Design the part of a food gripper that touches the goods and moves. It hangs under a rigid housing and is driven by air inside it. Datum: the housing's rim; radii are from the vertical axis.

1. Goods: 30 to 60 mm across, easily bruised, 0.5 kg, pulled with up to 78 N at 15 g. Friction is about 0.6.
2. Air: 0.7 bar of vacuum to 0.3 bar of pressure.
3. Rim: radius 41.8 to 44.3 mm, pressing down.
4. A plate inside pulls up. Its ledge, 1.4 mm thick, has its top 2.5 mm below the rim and reaches radius 42 mm. Below it a cone narrows to radius 39 mm, at 35 degrees to the axis. Above it the plate has radius 39 mm, with three equally spaced keys of radius 1.5 mm, 1 mm proud. Its ceiling is 4.5 mm above the rim, and 8.5 mm in the middle.
5. Room: 70 mm below the rim, 130 mm circle when open.
6. Hot washing; fragments must be visible and metal-detectable.
7. 3,000 a year, changed by hand.

Weak air and no hard contact point to one flexible moulding, in blue detectable silicone of 70 Shore A. Liquid silicone fills two mould halves with four loose cores.

The base is a chamber of 83 mm, on which 0.5 bar of vacuum pulls with 5,410 × 0.05 = 270 N. Its 2.4 mm floor rises and tips three fingers in by their solid roots. The band is 3 mm thick, so the floor yields first, and a 3 mm round avoids a notch between them.

Each finger is 46 mm long. A straight window leaves a 3 mm gripping wall that follows the goods, and its core draws out sideways.

The lip is moulded 0.6 mm too high, and 1.1 mm at a crest by the seam, so the rim squeezes it shut. A cuff, 0.5 mm tight on the plate, holds it during fitting, and three notches fix the fingers' direction.

I estimate 12 N a finger on 50 mm goods, so friction holds about 20 N. On 30 mm goods it is 8 N a finger. The 78 N case is missed, by 58 N on 50 mm goods and by 64 N on 30 mm goods. Tips that reach 5 mm under 50 mm goods don't rescue it: each would bear 26 N, 24.5 mm inside its bend at the band, which makes 640 N mm, and the air gives 13 × 46 = 600 N mm at most, with 13 N a finger at 0.7 bar of vacuum. Friction alone would take 43 N a finger, and the given rim and air allow no chamber that pulls three times as hard. So I find no cure within the brief, and the lead engineer must choose before the part is made. Either the robot's program is limited: with 0.5 kg it may lift at 3 g at most, and at 1.8 g where the goods are 30 mm across. Or lifts at 15 g get another way to hold the goods.

The part in FreeCAD (millimetres):

```python
"""Gripping element. Base, diaphragm floor and three fingers in one piece of silicone. Each finger's solid root is the short arm of its bell crank.

Z = 0 is level with the fingertips, and Z points up; the housing's rim, the brief's datum, lies at Z = 60.5. One finger is on +X.
"""

import math
import FreeCAD as App
import Part
from FreeCAD import Vector

EDGE_ROUND = 0.4
ROOT_ROUND = 0.6
PLAY = 0.2  # of the plate's keys in their notches, on the diameter
LIP_Z, LEDGE_R, LEDGE_T, LEDGE_ROUND = 58, 42, 1.4, 0.8  # the ledge reaches under the housing's rim
NOSE_ANGLE = 35
PLATE_R = 39
KEY_R, KEY_PROUD = 1.5, 1  # three round keys clock the fingers to the plate
FINGERS = 3
BAND_R, BAND_TOP, BAND_FOOT = 44.5, 60.5, 48.6
FLOOR_R, FLOOR_Z, FLOOR_ROUND, BAND_ROUND = 40.5, 46.2, 6, 1.2
FLOOR_T, BAND_T = 2.4, 3  # the floor is the thinner, and yields first
CHAMBER_ROUND = 3  # the chamber is smooth all round, with no notch where it flexes
LIP_SQUEEZE, CREST_SQUEEZE, CREST_R = 0.6, 1.1, 43.7  # the housing's rim sinks so far into the lip, and into its crest at the seam
CUFF_R, CUFF_H, CUFF_TIGHT = 41.5, 8, 0.5  # the cuff stands on the lip, hugs the clamp plate and hooks behind the rim
FUNNEL_R, FUNNEL_ANGLE = 40.3, 27  # the cuff's mouth, which takes the plate's nose
CROWN_R, CROWN_Z, BACK_BOW, TIP_ROUND = 48, 31, 87, 10.5  # the fingers' backs lie on one barrel
SHOULDER_Z, SHOULDER_TOP, ROOT_BLEND = 50.5, 54.5, 2.5
GRIP_X, GRIP_LEAN = 35.5, 11  # the flat gripping face: its place at the tip, and its lean
FINGER_ROWS = [  # height, half the gripping face, flare of the sides
    (-2, 7.7, 28), (8, 9.6, 30), (16, 11, 29.5), (24, 12, 26), (32, 12.5, 23), (44, 12.2, 21), (51, 12, 19), (62, 10, 14)]
GRIP_WALL = 3
GRIP_ROUND, BACK_ROUND = 0.9, 0.6  # edges of the gripping face, and of back and tip
BACK_WALL, BACK_WALL_FOOT = 5.6, 5  # in the middle of the back; the window runs straight through, which leaves 2 at the edges
WINDOW_FOOT, WINDOW_TOP, WINDOW_SLOPE, WINDOW_HALF, WINDOW_ROUND = 10.7, 43.3, 14, 20, 2
PAD_W, PAD_L, PAD_Z, PAD_H, PAD_BLEND = 12.6, 35.5, 28.3, 0.9, 1.2


def tan(degrees):
    return math.tan(math.radians(degrees))


def grip_x(z):
    """The gripping face at height z."""
    return GRIP_X - z * tan(GRIP_LEAN)


def back_r(z):
    """The radius of the fingers' backs at height z."""
    return CROWN_R - BACK_BOW + math.sqrt(BACK_BOW**2 - (z - CROWN_Z) ** 2)


def window_top(x):
    """The roof of a finger's window, which falls toward the back."""
    return WINDOW_TOP - (x - grip_x(WINDOW_TOP) - GRIP_WALL) * tan(WINDOW_SLOPE)


def line(start, end):
    return Part.LineSegment(start, end).toShape()


def arc(start, middle, end):
    return Part.Arc(start, middle, end).toShape()


def rounded(*points):
    """Lines through points (x, y), with an arc at each corner given as (x, y, radius)."""
    ends = [Vector(p[0], p[1], 0) for p in points]
    edges, start = [], ends[0]
    for i in range(1, len(ends) - 1):
        corner = ends[i]
        if len(points[i]) > 2:
            r = points[i][2]
            back = (ends[i - 1] - corner).normalize()
            ahead = (ends[i + 1] - corner).normalize()
            half = back.getAngle(ahead) / 2
            first = corner + back * (r / math.tan(half))
            last = corner + ahead * (r / math.tan(half))
            middle = corner + (back + ahead).normalize() * (r / math.sin(half) - r)
            edges += [line(start, first), arc(first, middle, last)]
            start = last
        else:
            edges.append(line(start, corner))
            start = corner
    edges.append(line(start, ends[-1]))
    return edges


def spin(edges):
    """A profile of radius x and height y, revolved about Z. Its seam lies in the gap between two fingers."""
    face = Part.Face(Part.Wire(edges))
    turn = App.Rotation(Vector(0, 0, 1), 180 / FINGERS) * App.Rotation(Vector(1, 0, 0), 90)
    face.Placement = App.Placement(Vector(0, 0, 0), turn)
    return face.revolve(Vector(0, 0, 0), Vector(0, 0, 1), 360)


def around(shape):
    """A copy of a shape for each finger."""
    return [shape.rotated(Vector(0, 0, 0), Vector(0, 0, 1), i * 360 / FINGERS) for i in range(FINGERS)]


def middle_of(edge):
    return edge.valueAt((edge.FirstParameter + edge.LastParameter) / 2)


def new_edges(shape, *before):
    """The edges of a shape that lie on no edge of the shapes it was made from."""
    old = Part.makeCompound([e for s in before for e in s.Edges if not e.Degenerated])
    return [e for e in shape.Edges
            if not e.Degenerated and Part.Vertex(middle_of(e)).distToShape(old)[0] > 1e-3]


def radius(edge):
    """How far the middle of an edge lies from the axis."""
    return math.hypot(middle_of(edge).x, middle_of(edge).y)


def finger_blank():
    """A finger between its gripping face and its two sides, before its back and tip are shaped."""
    reach = CROWN_R + 4
    rows = []
    for z, half, flare in FINGER_ROWS:
        wide = half + (reach - grip_x(z)) * tan(flare)
        row = Part.Wire(rounded(
            (reach, -wide), (reach, wide), (grip_x(z), half, GRIP_ROUND), (grip_x(z), -half, GRIP_ROUND), (reach, -wide)))
        row.translate(Vector(0, 0, z))
        rows.append(row)
    return Part.makeLoft(rows, True, False, False, 8)


def finger_window():
    """The opening through a finger, which leaves a flat gripping wall and a bowed back wall. It runs straight, so that its core draws out."""
    eave = window_top(back_r(WINDOW_TOP) - BACK_WALL)
    foot, bow, head = [
        Vector(back_r(z) - wall, -WINDOW_HALF, z)
        for z, wall in ((WINDOW_FOOT, BACK_WALL_FOOT), (CROWN_Z, BACK_WALL), (eave, BACK_WALL))]
    grip_head, grip_foot = [Vector(grip_x(z) + GRIP_WALL, -WINDOW_HALF, z) for z in (WINDOW_TOP, WINDOW_FOOT)]
    section = Part.Wire([arc(foot, bow, head), line(head, grip_head), line(grip_head, grip_foot), line(grip_foot, foot)])
    window = Part.Face(section).extrude(Vector(0, 2 * WINDOW_HALF, 0))
    return window.makeFillet(WINDOW_ROUND, [e for e in window.Edges if e.BoundBox.YLength > WINDOW_HALF])


def finger_pad():
    """The oblong that stiffens a finger's back."""
    foot, bow, head = [Vector(back_r(z) + PAD_H, z, 0) for z in (0, CROWN_Z, BAND_TOP)]
    body = spin([arc(foot, bow, head)] + rounded((head.x, head.y), (0, BAND_TOP), (0, 0), (foot.x, foot.y)))
    r = PAD_W / 2
    low, high = PAD_Z - PAD_L / 2 + r, PAD_Z + PAD_L / 2 - r
    a, b = Vector(FLOOR_R, r, low), Vector(FLOOR_R, r, high)
    c, d = Vector(FLOOR_R, -r, high), Vector(FLOOR_R, -r, low)
    slot = Part.Wire([
        line(a, b), arc(b, Vector(FLOOR_R, 0, high + r), c), line(c, d), arc(d, Vector(FLOOR_R, 0, low - r), a)])
    pad = body.common(Part.Face(slot).extrude(Vector(FLOOR_R / 2, 0, 0)))
    return pad.makeFillet(PAD_H + 0.5, max(pad.Faces, key=lambda f: f.CenterOfMass.x).Edges)


top, floor_top = LIP_Z + CUFF_H, FLOOR_Z + FLOOR_T
band_r = BAND_R - 0.03  # the shoulders run out just under the band's face
nape, clear = SHOULDER_Z + 1.5, CROWN_R + 1
blanks, windows, pads = around(finger_blank()), around(finger_window()), around(finger_pad())

# The base, and the fingers blended into it
base = spin(rounded(
    (0, FLOOR_Z), (FLOOR_R, FLOOR_Z, FLOOR_ROUND), (BAND_R, BAND_FOOT, BAND_ROUND), (BAND_R, top), (0, top), (0, FLOOR_Z)))
element = base.fuse(blanks)
element = element.makeFillet(
    ROOT_BLEND, [e for e in new_edges(element, base, *blanks) if middle_of(e).z < BAND_TOP])

# Tips and backs, with rounded edges
bow_centre = Vector(CROWN_R - BACK_BOW, CROWN_Z, 0)
bow_in = BACK_BOW - TIP_ROUND
tip_centre = Vector(bow_centre.x + math.sqrt(bow_in**2 - (CROWN_Z - TIP_ROUND) ** 2), TIP_ROUND, 0)
tip_end = Vector(tip_centre.x, 0, 0)
tip_middle = tip_centre + (Vector(back_r(0), 0, 0) - tip_centre).normalize() * TIP_ROUND
back_start = bow_centre + (tip_centre - bow_centre) * (BACK_BOW / bow_in)
barrel = spin(
    [arc(back_start, Vector(CROWN_R, CROWN_Z, 0), Vector(back_r(nape), nape, 0))]
    + rounded((back_r(nape), nape), (clear, nape), (clear, top), (0, top), (0, 0), (tip_end.x, 0))
    + [arc(tip_end, tip_middle, back_start)])
blended = element
element = blended.common(barrel)
element = element.makeFillet(
    BACK_ROUND, [e for e in new_edges(element, blended, barrel) if middle_of(e).z < nape - 0.1])

# Shoulders; the band, the lip's top with its crest, and the cuff
shoulder, brow = Vector(back_r(SHOULDER_Z), SHOULDER_Z, 0), (band_r, BAND_TOP - 0.2)
crest, root = (CREST_R, BAND_TOP + CREST_SQUEEZE), (CUFF_R, BAND_TOP + LIP_SQUEEZE)
shoulder_round = 1.5
# The shoulder's hollow leaves the band at a tangent
run, drop = shoulder.x - band_r, SHOULDER_TOP - SHOULDER_Z
hollow_r = (run**2 + drop**2) / (2 * run)
hollow_centre = Vector(band_r + hollow_r, SHOULDER_TOP, 0)
# The round touches the hollow and the line that runs out below it
along = (Vector(clear, WINDOW_TOP, 0) - shoulder).normalize()
inward = Vector(along.y, -along.x, 0)
offset = shoulder + inward * shoulder_round - hollow_centre
slide = -offset.dot(along) + math.sqrt(
    offset.dot(along) ** 2 - offset.dot(offset) + (hollow_r + shoulder_round) ** 2)
round_centre = hollow_centre + offset + along * slide
round_start = hollow_centre + (round_centre - hollow_centre) * (hollow_r / (hollow_r + shoulder_round))
round_middle = round_centre + (shoulder - round_centre).normalize() * shoulder_round
round_end = round_centre - inward * shoulder_round
hollow_start = Vector(band_r, SHOULDER_TOP, 0)
hollow_middle = hollow_centre + (hollow_start + round_start - hollow_centre * 2).normalize() * hollow_r
outline = spin(
    [arc(hollow_start, hollow_middle, round_start), arc(round_start, round_middle, round_end)]
    + rounded(
        (round_end.x, round_end.y), (clear, WINDOW_TOP), (clear, -1), (0, -1), (0, top), (CUFF_R - CUFF_TIGHT, top),
        (*root, ROOT_ROUND), (*crest, EDGE_ROUND), (*brow, 1.5), (band_r, SHOULDER_TOP)))
element = element.common(outline)

# The chamber, with a groove for the clamp plate's ledge, the cuff's bore and its funnel
wall_r, throat_r = BAND_R - BAND_T, PLATE_R - CUFF_TIGHT
chamber = spin(rounded(
    (0, floor_top),
    (wall_r, floor_top, CHAMBER_ROUND),
    (wall_r, LIP_Z - LEDGE_T - (LEDGE_R - wall_r) / tan(NOSE_ANGLE), 1),
    (LEDGE_R, LIP_Z - LEDGE_T, 1),
    (LEDGE_R, LIP_Z, LEDGE_ROUND),
    (PLATE_R, LIP_Z, EDGE_ROUND),
    (throat_r, top - (FUNNEL_R - throat_r) / tan(FUNNEL_ANGLE), 1),
    (FUNNEL_R, top),
    (0, top),
    (0, floor_top)))
element = element.cut(chamber)

# Notches for the clamp plate's keys
notch = Part.makeCylinder(KEY_R + PLAY / 2, CUFF_H + 1, Vector(PLATE_R + KEY_PROUD - KEY_R, 0, LIP_Z - 1))
element = element.cut(around(notch))

# Pads and windows
plain = element
element = plain.fuse(pads)
element = element.makeFillet(PAD_BLEND, [e for e in new_edges(element, plain, *pads) if radius(e) > BAND_R])
padded = element
element = padded.cut(windows)
element = element.makeFillet(EDGE_ROUND, new_edges(element, padded, *windows))

result = element
Part.show(result)
```
